An LCD module must be held against its bezel without a hard point anywhere, since pressure shows in the picture. The module is 533.2 x 312 mm, and this part may touch it only within 12 mm of its edge.

Behind it, thin ribs of the rear cover end 2 mm from its back. Measured from the module's centre, they lie at x = ±80 and ±240 along both long edges, and at y = -114, -4 and 106 along both short ones. Something soft has to fill that gap and take up the tolerances of the mouldings.

Plan for six a monitor: two on each long edge, centred at x = ±135, and one in the middle of each short edge. One pattern for all, please, so 600,000 a year. It is warm and dry in there.

Firm polyurethane foam, 3 mm thick, is squeezed to 2 mm by the ribs. That third of its thickness takes up the mouldings' tolerances and still leaves some pressure on the module.

The length comes from the short edges. The lowest rib lies 114 mm from the middle and its tip is about 1 mm wide, so 230 mm covers it with some 0.4 mm to spare; the strip must be placed with care there. On the long edges the same strip runs from 20 to 250 mm and covers both ribs with about 9 mm over at the outer one.

At 8 mm wide, set 2 mm in from the module's edge, it ends 10 mm in, inside the 12 mm allowed.

It is a plain rectangle with 1 mm corners, cut from self-adhesive sheet by a steel-rule die. The adhesive holds it on the module while the cover is closed.

The part in FreeCAD (millimetres):

```python
"""Foam strip."""

import FreeCAD as App
import Part
from FreeCAD import Vector

FOAM = (230, 8, 1)
FOAM_T = 3

width, height, radius = FOAM

strip = Part.makeBox(width, height, FOAM_T, Vector(-width / 2, -height / 2, 0))

vertical_edges = [
    e for e in strip.Edges
    if abs(e.Vertexes[0].Z - e.Vertexes[1].Z) > FOAM_T / 2
]
result = strip.makeFillet(radius, vertical_edges)

Part.show(result)
```
